A rib for the outer wing panel of a 90 kg drone, 1,230 mm from the aircraft's middle. It holds the skins in shape on the spar. After the panel is closed, liquid foam is poured in at one end and must get past this rib. Datum: chord plane z 0, y forward; mm.

What it must fit:
- The wing's section here: leading edge y 128.7, trailing edge y −250.8. Upper side highest at 33% of the chord (9% of it plus 1.8), lower side deepest at 20% (3.8% plus 1.8).
- Skins 1.2 thick inside that outline.
- A carbon spar of 28 diameter at y −2, z 8.5.
- A cable conduit of 18 diameter at y −62, z 9.

It passes about 70 N of air load from skins to spar in a 2 g turn. 120 a year.

70 N is little for a rib this size, so weight and foam flow decide. I take 3 mm birch plywood, laser-cut, which gives the outline and both tube holes in one setting.

The edge lies 1.35 inside the wing's surface: 1.2 for the skin and 0.15 for glue. I cut it to the section of the outboard face, the smaller one, so that the square-cut edge never lifts the tapering skin. The holes have 0.2 of play on spar and conduit.

The foam passes through two long windows. The front one, 72 × 25 mm, is the main way through; the rear one is 93 long but only 9 high, because the section is thin there. Both leave a rim of about 5 mm or more for gluing the skins, and solid wood round the spar, where the load goes over.

The model, in FreeCAD:

```python
"""First outer rib. The finished solid lies flat: its x is the brief's y (forward), its y is the brief's z (up), and its z runs through the plywood from 0 to 3. In the code x runs along the span, and y and z are the brief's."""

import math
import FreeCAD as App
import Part
from FreeCAD import Vector

SKIN = 1.2  # walls of wing and tail
BOND, PLAY = 0.15, 0.2  # glue line; play of a cut hole or slot
EDGE = 1.8  # half the thickness of a trailing edge
THIN_PLY = 3
ROOT_X = 235
TIP_X = 2346
ROOT_LE, ROOT_TE, TIP_LE, TIP_TE = 165, -330, 88, -162
WING_UPPER, WING_LOWER = (0.09, 0.33, 0.64), (0.038, 0.2, 0.36)  # shares of the chord: height, place of the crest, start of the flat
OUTER_TUBE = (28, 23)
OUTER_AT = (-2, 8.5)
OUTER_RIB_X = (1230, 1420)
SIGNAL_AT = (-62, 9)
WIDE_CONDUIT = (18, 17)
SIDES = (1, -1)  # upper, lower face


def spaced(a, b, steps):
    return [a + (b - a) * k / steps for k in range(steps + 1)]


def curve(points):
    spline = Part.BSplineCurve()
    spline.interpolate(Points=points, Parameters=[float(k) for k in range(len(points))])
    return spline.toShape()


def foil_height(back, chord, foil):
    """Half an aerofoil: an elliptic nose, a parabola from the crest, then flat to the trailing edge."""
    height, crest, flat = foil
    s = back / chord
    if s < crest:
        return (height * chord + EDGE) * math.sqrt(max(1 - (1 - s / crest) ** 2, 0))
    run = min(s, flat) - crest
    return EDGE + height * chord * (1 - (run**2 + 2 * run * max(s - flat, 0)) / ((flat - crest) * (2 - flat - crest)))


def foil_point(chord, foil, t):
    """(Distance behind the leading edge, height); t runs from 0 at the nose over 1 at the crest to 2 at the trailing edge."""
    height, crest, _ = foil
    if t < 1:
        return crest * chord * (1 - math.cos(t * math.pi / 2)), (height * chord + EDGE) * math.sin(t * math.pi / 2)
    pace = crest * math.pi / 2
    back = chord * (crest + pace * (t - 1) + (1 - crest - pace) * (t - 1) ** 2)
    return back, foil_height(back, chord, foil)


def section(x, face):
    """Leading edge, trailing edge and half aerofoil of the wing at x. face is 1 for the upper half, -1 for the lower."""
    t = (x - ROOT_X) / (TIP_X - ROOT_X)
    le = ROOT_LE + (TIP_LE - ROOT_LE) * t
    te = ROOT_TE + (TIP_TE - ROOT_TE) * t
    return le, te, WING_UPPER if face > 0 else WING_LOWER


def outside(x, t, face):
    le, te, foil = section(x, face)
    back, height = foil_point(le - te, foil, t)
    return Vector(x, le - back, face * height)


def point(x, t, face, inset):
    along = outside(x, t + 1e-3, face) - outside(x, t - 1e-3, face)
    across = outside(x + 0.5, t, face) - outside(x - 0.5, t, face)
    normal = along.cross(across)
    normal.normalize()
    return outside(x, t, face) - Vector(0, normal.y, normal.z) * (face * inset / (1 - normal.x**2))


def surface_z(x, y, face, inset):
    le, te, foil = section(x, face)
    rise = (foil_height(le - y + 0.1, le - te, foil) - foil_height(le - y - 0.1, le - te, foil)) / 0.2
    return face * (foil_height(le - y, le - te, foil) - inset * math.hypot(1, rise))


def foil_outline(x, inset):
    """What fits inside the section at x by inset, with the chord along its x. It reaches into the glue of the trailing edge."""
    halves = []
    for face in SIDES:
        points = [point(x, t, face, inset) for t in spaced(0, 1, 14)[:-1] + spaced(1, 1.98, 12)]
        halves.append([Vector(p.y, p.z, 0) for p in points])
    upper, lower = halves
    points = lower[::-1] + upper[1:]
    tail = Part.makeLine(points[-1], points[0])
    return Part.Face(Part.Wire([curve(points), tail]))


def slot(x0, x1, y0, y1, r):
    """A cutter with rounded corners, by its sides."""
    box = Part.makeBox(x1 - x0, y1 - y0, thickness + 2, Vector(x0, y0, -1))
    upright = [e for e in box.Edges if e.BoundBox.ZLength > thickness]
    return box.makeFillet(r, upright)


OUTER_HOLE = (OUTER_TUBE[0], OUTER_AT)
AILERON_LEAD = (WIDE_CONDUIT[0], SIGNAL_AT)
x = OUTER_RIB_X[0]
thickness = THIN_PLY
holes = [OUTER_HOLE, AILERON_LEAD]
windows = [(28, 100), (-175, -82)]
wall = SKIN

narrow = x + thickness
part = foil_outline(narrow, wall + BOND).extrude(Vector(0, 0, thickness))

cutters = []
for d, (y, z) in holes:
    cutters.append(Part.makeCylinder((d + PLAY) / 2, thickness + 2, Vector(y, z, -1)))
for y0, y1 in windows:
    low = max(surface_z(narrow, y, -1, 6.5) for y in (y0 + 6, y1 - 6))
    high = min(surface_z(narrow, y, 1, 6.5) for y in (y0 + 6, y1 - 6))
    cutters.append(slot(y0, y1, low, high, min(high - low, y1 - y0) / 2 - 0.5))
for cutter in cutters:
    part = part.cut(cutter)

result = part
Part.show(result)
```
